Design the swivelling holder of a floor robot's front caster. Datum: swivel axis, floor at z 0, travel toward +x.

- Roller: 16 mm across, 12 wide, on a 2 x 22 mm steel pin knurled at one end. Its axis lies at x -6, z 8.
- Stem: 4 mm steel, its plain end reaching down to z 19. A 7 mm collar, underside at z 25, brings the load.
- Pocket in the chassis: 34 mm across, roof at z 27. The holder turns in it without end.
- A sensor in the roof, at x -10, must see the roller when it trails.

Rug and sill edges up to 8 mm high strike the holder first, and it has to ride up them; the bumper's foot, ahead of it, is at z 13. Someone leaning on the robot's front edge puts up to 124 N on the roller. Expect hair and grit. 200,000 a year.

The holder slides over edges and grips two steel parts, so it is injection moulded in acetal, which is slippery and tough.

It is a dome of 16 mm radius, which leaves 1 mm in the pocket, with walls of 1.6 mm. The side that leads is cut to a 40° ramp, from 3 mm above the floor up to 13, so an 8 mm edge lifts the robot instead of stopping it.

The roller's slot is 13.2 mm wide, which gives 0.6 at each end, and is open to the rear. Solid seats beside it hold the pin. Each takes 62 N over 2 × 4.4 mm, or 7 MPa.

A 7.4 mm boss takes the stem's last 6 mm, in a 3.92 mm bore with a chamfered mouth. Its top meets the collar, so weight doesn't rest on the press fit. A 5 x 8 mm window above the roller serves the sensor.

The slot's roof is 3 mm thick, up to z 20, since the boss stands on it. The roller trails the stem by 6 mm, so the 124 N also tilts the boss. It levers on the slot's front wall, 3.5 mm ahead of the axis, and presses on the roof at its sides, about 1 mm behind the axis, with 124 × 9.5 / 4.5 = 262 N. On each side 131 N crosses a gap of 2.8 mm, over about 6 mm of width. A roof of 1.6 mm, like the walls, would bear 131 × 2.8 / 2 / (6 × 1.6² / 6) = 72 MPa even with its ends held fast, where acetal yields at some 65. At 3 mm this is 20 MPa, or 131 × 2.8 / (6 × 3² / 6) = 41 MPa if the thinner side walls give and the roof bends at the boss alone.

CAD program (FreeCAD, mm):

```python
"""Caster holder."""

import math
import FreeCAD as App
import Part
from FreeCAD import Vector


def slope(angle):
    return math.tan(math.radians(angle))


THIN = 1.6
ROOF = 3  # of the roller's slot: the trailing roller tilts the stem's boss on it, and at THIN it would yield
DRAFT = 1
GATE_ROOM = 0.6  # the room opposite a gate's vestige
GRIP = 0.08
PIN = 2  # the roller's pin
CASTER_X, TRAIL, ROLLER_D, ROLLER_W, HOLDER_R, HOLDER_TOP = 114, 6, 16, 12, 16, 25
HOLDER_FOOT, NOSE_Z, NOSE_ANGLE = 3, 13, 40  # its nose is a ramp for sills, from the height of the bumper's foot
STEM_D = 4
STEM_ENDS = (19, 38.5)
CASTER_EYE_X = 104

UP = Vector(0, 0, 1)


def rect(x0, x1, y0, y1, z, r=0, grow=0):
    """The outline of a rectangle at height z, with rounded corners if r is given."""
    x0, x1, y0, y1 = x0 - grow, x1 + grow, y0 - grow, y1 + grow
    if not r:
        return Part.makePolygon([Vector(x0, y0, z), Vector(x1, y0, z), Vector(x1, y1, z), Vector(x0, y1, z), Vector(x0, y0, z)])
    r += grow
    k = r * (1 - math.sqrt(0.5))
    return Part.Wire([
        Part.LineSegment(Vector(x0 + r, y0, z), Vector(x1 - r, y0, z)).toShape(),
        Part.Arc(Vector(x1 - r, y0, z), Vector(x1 - k, y0 + k, z), Vector(x1, y0 + r, z)).toShape(),
        Part.LineSegment(Vector(x1, y0 + r, z), Vector(x1, y1 - r, z)).toShape(),
        Part.Arc(Vector(x1, y1 - r, z), Vector(x1 - k, y1 - k, z), Vector(x1 - r, y1, z)).toShape(),
        Part.LineSegment(Vector(x1 - r, y1, z), Vector(x0 + r, y1, z)).toShape(),
        Part.Arc(Vector(x0 + r, y1, z), Vector(x0 + k, y1 - k, z), Vector(x0, y1 - r, z)).toShape(),
        Part.LineSegment(Vector(x0, y1 - r, z), Vector(x0, y0 + r, z)).toShape(),
        Part.Arc(Vector(x0, y0 + r, z), Vector(x0 + k, y0 + k, z), Vector(x0 + r, y0, z)).toShape(),
    ])


def prism(x0, x1, y0, y1, z0, z1, true_at, r=0, grow=0):
    """A rectangle extruded from z0 up to z1, narrowing that way by the draft angle; true to size at true_at."""
    ends = [rect(x0, x1, y0, y1, z, r, grow + (true_at - z) * slope(DRAFT)) for z in (z0, z1)]
    return Part.makeLoft(ends, True, True)


def holder_dome(inset=0):
    """A dome whose nose, which always leads, is cut to a ramp."""
    foot, top, r = HOLDER_FOOT + inset, HOLDER_TOP - 3, 9 - inset
    corner = Vector(HOLDER_R - 0.3 - inset, 0, foot)
    rim = Vector(HOLDER_R - inset, 0, top)

    # the rounded corner between the foot and the wall
    inward = Vector(-1, 0, 0)
    upward = (rim - corner).normalize()
    half = inward.getAngle(upward) / 2
    start = corner + inward * (r / math.tan(half))
    middle = corner + (inward + upward).normalize() * (r / math.sin(half) - r)
    end = corner + upward * (r / math.tan(half))

    profile = Part.Wire([
        Part.LineSegment(Vector(0, 0, foot), start).toShape(),
        Part.Arc(start, middle, end).toShape(),
        Part.LineSegment(end, rim).toShape(),
        Part.LineSegment(rim, Vector(0, 0, top)).toShape(),
        Part.LineSegment(Vector(0, 0, top), Vector(0, 0, foot)).toShape(),
    ])
    dome = Part.Face(profile).revolve(Vector(0, 0, 0), UP, 360)
    dome = dome.rotated(Vector(0, 0, 0), UP, 180)  # its seam to the rear

    def ramp(x):
        z = NOSE_Z + inset / math.cos(math.radians(NOSE_ANGLE)) + (x - HOLDER_R) * slope(NOSE_ANGLE)
        return Vector(x, -2 * HOLDER_R, z)

    low, high = ramp(-2), ramp(HOLDER_R + 2)
    nose = Part.makePolygon([low, Vector(high.x, low.y, low.z), high, low])
    return dome.cut(Part.Face(nose).extrude(Vector(0, 4 * HOLDER_R, 0)))


def roller_room(grow=0, roof=0):
    """The slot for the roller, open to the rear; or its outside, if grown by its walls and roof."""
    half = ROLLER_W / 2 + GATE_ROOM
    return prism(-HOLDER_R - 4, ROLLER_D / 2 + 0.8 - TRAIL, -half, half, 2, ROLLER_D + 1 + roof, ROLLER_D / 2, 2, grow)


holder = holder_dome()
holder = holder.cut(holder_dome(THIN).cut(roller_room(THIN, ROOF)))

# seats of the roller's pin
seats = prism(-TRAIL - 2.2, -TRAIL + 2.2, -HOLDER_R, HOLDER_R, 2, ROLLER_D / 2 + 2.2, 2)
holder = holder.fuse(seats.common(holder_dome(THIN / 2))).removeSplitter()

# the stem's boss
boss_z = ROLLER_D + 2
boss_h = HOLDER_TOP - boss_z
boss = Part.makeCone(7.4 / 2 + boss_h * slope(DRAFT), 7.4 / 2, boss_h, Vector(0, 0, boss_z))
holder = holder.fuse(boss).removeSplitter()

holder = holder.cut(roller_room())

# the stem's bore, with a chamfer at its mouth
bore_r = (STEM_D - GRIP) / 2
bore_z = STEM_ENDS[0] - 0.4
holder = holder.cut(Part.makeCylinder(bore_r, HOLDER_TOP - bore_z, Vector(0, 0, bore_z)))
holder = holder.cut(Part.makeCone(bore_r, bore_r + 0.6, 0.6, Vector(0, 0, HOLDER_TOP - 0.3)))

# the bore of the roller's pin
holder = holder.cut(Part.makeCylinder(PIN / 2, 2 * HOLDER_R, Vector(-TRAIL, -HOLDER_R, ROLLER_D / 2), Vector(0, 1, 0)))

# the sensor sees the roller here
eye_x = CASTER_EYE_X - CASTER_X + 1
eye = Part.Face(rect(eye_x - 2.5, eye_x + 2.5, -4, 4, ROLLER_D, 1)).extrude(Vector(0, 0, 2 + ROOF))
holder = holder.cut(eye)

result = holder.removeSplitter()
Part.show(result)
```
